Seal the joint between a removable dust bin and the fan of a robot vacuum. Leaks here cost suction directly; the fan makes only about 400 Pa.

The seal stays on the fan when the bin is taken out. Its seat is a flat ring within a lip of 46.3 mm inside diameter and 1.8 mm height. The seat has a groove between diameters 33.6 and 42.6 mm. The bin's wall is flat and smooth, with a 30 mm outlet on the same axis. Seat and wall both lean 6° from vertical, so the bin wedges in as it is lowered. Once home, the wall stands 2.5 mm from the seat, and play can add up to 0.5 mm.

The owner seats the bin by hand, and the whole push must stay below 20 N. Dusty air, room temperature, opened after most runs. We need 100,000 a year.

The gap varies from 2.5 to 3 mm and the pressure is tiny, so softness matters more than strength. A die-cut ring of self-adhesive foam fits: it sticks to the seat and stays when the bin goes.

At 4 mm thick it stands 2.2 mm proud of the lip. It is squeezed by 1.5 mm with the bin fully home, and still by 1.0 mm when all the play is taken up, which is a quarter of its thickness.

The outside is 46 mm, so the lip holds it against being dragged down by the bin. The 30 mm bore matches the bin's outlet, so there is no step between them.

The ring's area is π/4 x (46² - 30²) = 955 mm². With the play taken up, foam of 10 to 20 kPa at 25 % squeeze pushes with at most 10 to 19 N, since the groove leaves part of it unbacked. The hand meets the most when there is no play, at 1.5 mm or 37.5 % squeeze. There the foam presses roughly half as hard again, with 15 to 30 kPa, which makes at most 14 to 29 N. Its friction on the wall (about 0.5), the bin's friction on its guides in front (about 0.3) and the 6° wedge (0.1) resist the hand with 0.9 of that, or 13 to 26 N. The stiffer foam could thus break the 20 N limit, so the ring must be cut from foam of no more than 10 kPa at 25 % squeeze.

CAD program (build123d, mm):

```python
"""Fan gasket."""

import math
from build123d import *

FINE_DRAFT = 0.6  # degrees, unless peg is told otherwise; this ring is cut straight
GASKET_D = 46
GASKET_BORE = 30
GASKET_T = 4


def tan(degrees):
    return math.tan(math.radians(degrees))


ON_END = (Align.CENTER, Align.CENTER, Align.MIN)
CUT = Mode.SUBTRACT


def peg(d, z0, z1, draft=FINE_DRAFT, mode=Mode.ADD):
    """A round boss or hole."""
    with Locations(Location((0, 0, z0), (0 if z1 > z0 else 180, 0, 0))):
        if draft:
            Cone(d / 2, d / 2 - abs(z1 - z0) * tan(draft), abs(z1 - z0), align=ON_END, mode=mode)
        else:
            Cylinder(d / 2, abs(z1 - z0), align=ON_END, mode=mode)


with BuildPart() as gasket:
    peg(GASKET_D, 0, GASKET_T, 0)
    peg(GASKET_BORE, 0, GASKET_T, 0, CUT)

result = gasket.part
```
